A servo motor's rotor is balanced by adding small beads of epoxy putty at its two ends, and this piece gives the putty a place to hold at up to 4500 r/min; we need 40,000 a year. About the shaft's axis it passes over an 18 mm collar and lies against the end of a 20.5 mm steel core, which carries a ring of eight alternating magnets out to 26.5 mm; at one end the magnets are laid against it while they are glued. A bead weighs about 0.13 g at 11.2 mm radius, which pulls outward with 0.3 N, and there is 7 mm of length for disc and bead inside a 27.7 mm stator bore.

The disc lies across the ends of magnets of opposite polarity. In steel it would carry flux from one to the next, past the stator, so I make it of brass C260. It is a flat ring, pierced and blanked in one stroke so that bore and rim are concentric.

The outside is 26.5 mm, flush with the magnets, so it backs their whole end and still clears the stator by 0.6 mm a side. The 18.2 mm bore slips over the collar with 0.1 mm a side for glue, and the disc bears on the core's end face outside that.

Thickness is 0.8 mm; the load is only a fraction of a newton. Eight holes of 1.6 mm at 11.2 mm radius let the putty key through the disc, so the bead does not rely on its bond to smooth brass alone. With eight of them, one is near wherever the bead has to go.

The model, in FreeCAD:

```python
"""Balance disc."""

import math

import FreeCAD as App
import Part
from FreeCAD import Vector

POLES = 8
CORE_D = 20.5  # turned on the shaft
MAGNET_T = 3
BALANCE_T, BALANCE_BORE = 0.8, 18.2
BALANCE_HOLE, BALANCE_HOLE_R = 1.6, 11.2
ROTOR_D = CORE_D + 2 * MAGNET_T

disc = Part.makeCylinder(ROTOR_D / 2, BALANCE_T)
cutters = [Part.makeCylinder(BALANCE_BORE / 2, BALANCE_T)]
for i in range(POLES):
    a = 2 * math.pi * i / POLES
    pos = Vector(BALANCE_HOLE_R * math.cos(a), BALANCE_HOLE_R * math.sin(a), 0)
    cutters.append(Part.makeCylinder(BALANCE_HOLE / 2, BALANCE_T, pos))
disc = disc.cut(cutters)

result = disc
Part.show(result)
```
